Inside the tower of a training machine, a 3 mm sheet tray carries the power supply and the controller, about 1.5 kg in all. It hangs by one edge from the tower's front post, and this part makes the connection. The tray is 190 mm high and has three 5.5 mm holes in a vertical line, 12 mm from the post's inner face, at 20, 95 and 170 mm from its lower edge. Service staff take the tray out through the open side of the tower and can't reach behind it. The place is dry and indoors. 120 are needed a year.

Nobody can hold a nut behind the tray, so the threads must be in this part. A flat bar of 24 × 8 mm in S235, as long as the tray's 190 mm, is enough; it is welded by one edge to the post. Stock flats are 25 mm wide, not 24, so it is laser-cut from 8 mm plate.

The 24 mm width puts the screw line in the middle of the bar, exactly 12 mm from the post's face. The 8 mm thickness gives an M5 thread ten turns. An M5 × 10 screw through the 3 mm tray uses 7 mm of it.

The three threads go right through, which makes them easy to tap and to clear of paint. With 15 N hanging on them the bar's strength doesn't matter; its full length simply gives the sheet a straight edge to lie on.

CAD program (CadQuery, mm):

```python
"""Tray spine. z counts from the floor, and the tray's lower edge lies at z = 405.
x = 0 is the screw line; the post's inner face lies at x = -12."""

import cadquery as cq

TRAY_Z = (405, 595)
SPINE, SPINE_SCREWS_Z = (24, 8), (425, 500, 575)

spine = (
    cq.Workplane("XY", origin=(0, 0, TRAY_Z[0]))
    .rect(*SPINE)
    .extrude(TRAY_Z[1] - TRAY_Z[0])
)

SPINE_HOLES = [(0, z) for z in SPINE_SCREWS_Z]

spine = (
    spine.copyWorkplane(cq.Workplane("XZ", origin=(0, -SPINE[1] / 2, 0)))
    .pushPoints(SPINE_HOLES)
    .hole(5)
)

result = spine
```
